Renters will scrape this panel along door frames: it covers a robot's flat steel side wall and must come off for service. Measured from the wall's middle and the floor, M5 threads sit at (±130, 408) and (±190, 313) mm; the body's end profile, to be hidden, has its nose at (±336, 320), leans in 12° above and 40° below it, and carries a deck at 420 mm whose edge is sealed by a 5 x 5 mm foam tape 590 mm long. Near each end a light strip of 57.4 x 5.7 mm shines out along the upper slope, with a 70 x 13.8 mm flange behind, centred 4 mm further in and 5.6 mm deep with its lamp board, and a radio receiver, 26 x 46 x 14 mm, sits at (0, 341), where the wall has a window of 304 x 86 mm round the same middle, and must not be screened. The panel may stand out 15 mm, works in sun and rain, and 400 are needed a year.

The receiver rules out metal, and 400 pieces a year don't justify a mould nearly 700 mm long. I mill the panel from 15 mm black ABS plate, first the back, then the face.

The outline reaches ±340 mm, 4 mm past the body's nose, and a 12 mm bevel all round lets it slide off a door frame. The back is hollowed 10 mm deep inside an 18 mm rim. That saves mass and leaves 5 mm of plastic in front of the receiver.

Bosses of 26 mm surround the screws, whose heads sink into recesses 6 mm deep. Between the outer screws, 380 mm apart, ABS grows about 1 mm more than steel over 40 K, so the holes are 6.6 mm for M5.

A groove 6 mm wide and 3.4 mm deep holds the foam tape with its upper edge level with the deck. Slots of 58 x 6 mm let the light strips through, with bays 6 mm deep behind them for the flanges. The slots' middle lies 8.5 mm in from the slope, so that the ends of the bays leave 1.8 mm of plastic under the bevel. At 7 mm they would leave only 0.7 mm, too little for an edge that scrapes door frames. In the slots' middle the bevel is 11.5 mm above the back, and I ask the light strips' designer to make them reach it.

The model, in CadQuery:

```python
"""Side panel. Lies on its back; y is the height above the floor."""

from math import radians, tan
import cadquery as cq

LENGTH = 680
DECK_Z = 420
END_LEAN = 12
PANEL_T, PANEL_TOP, PANEL_NOSE_Z, PANEL_FOOT, PANEL_R, BEVEL = 15, 427, 322, (300, 275), 30, 12
PANEL_SCREWS = [(sx * x, z) for x, z in ((130, 408), (190, 313)) for sx in (-1, 1)]
PANEL_RECESS, PANEL_RECESS_DEPTH = 14, 6
PANEL_SCREW_HOLE = 6.6  # lets the ABS grow 1 more than the steel in the sun
PANEL_RIM, PANEL_POCKET, PANEL_BOSS = 18, 10, 26
SEAM_GASKET, SEAM_GROOVE_W, SEAM_GROOVE_DEPTH = (590, 5, 5), 6, 3.4  # the groove's upper edge is level with the deck
SEAM_Z = DECK_Z - SEAM_GROOVE_W / 2
LENS, LENS_UP, LENS_IN = (58, 6), 43, 8.5
LENS_BAY, LENS_BAY_DEPTH, LENS_BAY_IN = (76, 18), 6, 14.5  # leaves 1.8 under the bevel
SERVICE_Z = 341


def both_sides(half):
    """A symmetric outline from its half at +u."""
    return half + [(-x, y) for x, y in reversed(half)]


PANEL_OUTLINE = both_sides([PANEL_FOOT, (LENGTH / 2, PANEL_NOSE_Z), (LENGTH / 2 - (PANEL_TOP - PANEL_NOSE_Z) * tan(radians(END_LEAN)), PANEL_TOP)])


def panel_pocket():
    """The hollow in the back, with a boss left standing around each screw."""
    pocket = (
        cq.Workplane("XY")
        .polyline(PANEL_OUTLINE)
        .close()
        .offset2D(-PANEL_RIM, "intersection")
        .extrude(PANEL_POCKET)
        .edges("|Z and (not >Y)")
        .fillet(8)
        .edges("|Z and >Y")
        .fillet(PANEL_R - PANEL_RIM)
    )
    for x, z in PANEL_SCREWS:
        if z < SERVICE_Z:
            # runs down into the rim
            boss = cq.Workplane("XY").center(x, z - PANEL_BOSS / 2).slot2D(2 * PANEL_BOSS, PANEL_BOSS, 90)
        else:
            boss = cq.Workplane("XY", origin=(x, z, 0)).transformed(rotate=(0, 0, 90)).circle(PANEL_BOSS / 2)
        pocket = pocket.cut(boss.extrude(PANEL_POCKET))

    def at_rim(edge):
        c = edge.Center()
        return abs(c.x) < 250 and min(abs(c.y - PANEL_TOP + PANEL_RIM), abs(c.y - PANEL_FOOT[1] - PANEL_RIM)) < 0.01

    return pocket.edges("|Z").filter(at_rim).fillet(7)


# x points outward, y runs up the leaning end
lens_end = cq.Workplane("XY", origin=(LENGTH / 2, PANEL_NOSE_Z, 0)).transformed(rotate=(0, 0, END_LEAN))
lens_bay = (
    lens_end.center(-LENS_BAY_IN, LENS_UP)
    .rect(LENS_BAY[1], LENS_BAY[0])
    .extrude(LENS_BAY_DEPTH)
    .edges("|Z")
    .fillet(3)
)
lens_slot = (
    cq.Workplane("XY", origin=(LENGTH / 2, PANEL_NOSE_Z, 0))
    .transformed(rotate=(0, 0, END_LEAN))
    .center(-LENS_IN, LENS_UP)
    .slot2D(*LENS, 90)
    .extrude(PANEL_T)
)

seam_groove = (
    cq.Workplane("XY")
    .center(0, SEAM_Z)
    .slot2D(SEAM_GASKET[0] + SEAM_GROOVE_W, SEAM_GROOVE_W)
    .extrude(SEAM_GROOVE_DEPTH)
)

panel = (
    cq.Workplane("XY")
    .polyline(PANEL_OUTLINE)
    .close()
    .extrude(PANEL_T)
    .edges("|Z and >Y")
    .fillet(PANEL_R)
    .faces(">Z")
    .edges()
    .chamfer(BEVEL)
    .cut(panel_pocket())
    .cut(seam_groove)
)
for cutter in (lens_bay, lens_slot):
    panel = panel.cut(cutter).cut(cutter.mirror("YZ"))

panel = (
    panel.faces(">Z")
    .workplane(origin=(0, 0, PANEL_T))
    .pushPoints(PANEL_SCREWS)
    .cboreHole(PANEL_SCREW_HOLE, PANEL_RECESS, PANEL_RECESS_DEPTH)
)

result = panel
```
